- Seven leads pass through a cast aluminium wall inside a servo motor. They need holding apart and protection from the slot's edges.
- Datum: the wall's rear face, z = 0; its front face is at z = −3.5.
- Slot: 6 mm wide with round ends, on a 53 mm radius, 28° between the end centres. It is open when the leads go through, and this part follows from the rear.
- Leads: four of 1.4 mm for brake and thermistors, three of 2.4 mm for the phases. Their contacts are already crimped on, 2.4 mm thick on the thin leads and 3 mm on the phases.
- In front of the wall a brake body, 50 mm in radius with a 0.5 mm chamfer, begins at z = −4.5. The front isn't reachable once the wall is fitted.
- Housing at up to 120 °C, with vibration.
- 5,000 a year.

The front can't be reached, so the part must lock itself when pushed from the rear. Soft silicone does that and stands the heat.

- A lip, 2 mm thick and 1 mm wider than the slot all round, stops it on the wall's rear face.
- The body is 3.5 mm long, as thick as the wall, and 0.35 mm oversize a side, so it stays squeezed.
- A barb, 0.7 mm a side and 1.5 mm long, springs out in front. It tapers at 30°, which leads it through the slot and keeps it clear of the brake.
- Each lead has its own hole along the arc: the four thin ones 3° apart at one end, the three phases 5° apart at the other.
- The holes are 0.2 mm larger than the leads, so they slide along them easily. First they must stretch over the contacts, from 1.6 to 2.4 mm (50 %) on the thin leads and from 2.6 to 3 mm (15 %) on the phases, which soft silicone allows. They close when the slot squeezes the body.

The part in FreeCAD (millimetres):

```python
"""Lead grommet. Its lip lies on the shield's back at z = 0; its barb springs out in front of the shield."""

import math
import FreeCAD as App
import Part
from FreeCAD import Vector

SHIELD_FRONT = 13
SHIELD_BACK = 16.5
SLOT_R, SLOT_W, SLOT_ANGLE, SLOT_SPAN = 53, 6, 275, 28  # for the leads with their crimped contacts, at the bottom
PHASE_WIRE = 2.4
THIN_WIRE = 1.4
GROMMET_LIP, GROMMET_LIP_T, GROMMET_GRIP, GROMMET_BARB, GROMMET_BARB_L = 1, 2, 0.35, 0.7, 1.5  # a side
GROMMET_HOLES = [*[(SLOT_ANGLE + a, THIN_WIRE) for a in (-12.5, -9.5, -6.5, -3.5)], *[(SLOT_ANGLE + a, PHASE_WIRE) for a in (2.5, 7.5, 12.5)]]  # angle, lead
GROMMET_PLAY = 0.2  # the holes close on the leads when it is pushed home


def polar(radius, degrees, z=0):
    return Vector(radius * math.cos(math.radians(degrees)), radius * math.sin(math.radians(degrees)), z)


def lead_slot(grow=0, z=0):
    half = SLOT_W / 2 + grow
    start, end = SLOT_ANGLE - SLOT_SPAN / 2, SLOT_ANGLE + SLOT_SPAN / 2
    inner, outer = SLOT_R - half, SLOT_R + half
    arcs = [
        Part.Arc(polar(outer, start, z), polar(outer, SLOT_ANGLE, z), polar(outer, end, z)),
        Part.Arc(polar(outer, end, z), polar(SLOT_R, end, z) + polar(half, end + 90), polar(inner, end, z)),
        Part.Arc(polar(inner, end, z), polar(inner, SLOT_ANGLE, z), polar(inner, start, z)),
        Part.Arc(polar(inner, start, z), polar(SLOT_R, start, z) + polar(half, start - 90), polar(outer, start, z)),
    ]
    return Part.Wire([arc.toShape() for arc in arcs])


grip_end = SHIELD_FRONT - SHIELD_BACK
barb_end = grip_end - GROMMET_BARB_L
barb_taper = GROMMET_BARB_L * math.tan(math.radians(30))

lip = Part.Face(lead_slot(GROMMET_LIP)).extrude(Vector(0, 0, GROMMET_LIP_T))
grip = Part.Face(lead_slot(GROMMET_GRIP)).extrude(Vector(0, 0, grip_end))
barb = Part.makeLoft([lead_slot(GROMMET_BARB, grip_end), lead_slot(GROMMET_BARB - barb_taper, barb_end)], True, True)
grommet = lip.fuse(grip).fuse(barb).removeSplitter()

for angle, wire in GROMMET_HOLES:
    hole = Part.makeCylinder((wire + GROMMET_PLAY) / 2, GROMMET_LIP_T - barb_end + 2, polar(SLOT_R, angle, barb_end - 1))
    grommet = grommet.cut(hole)

result = grommet
Part.show(result)
```
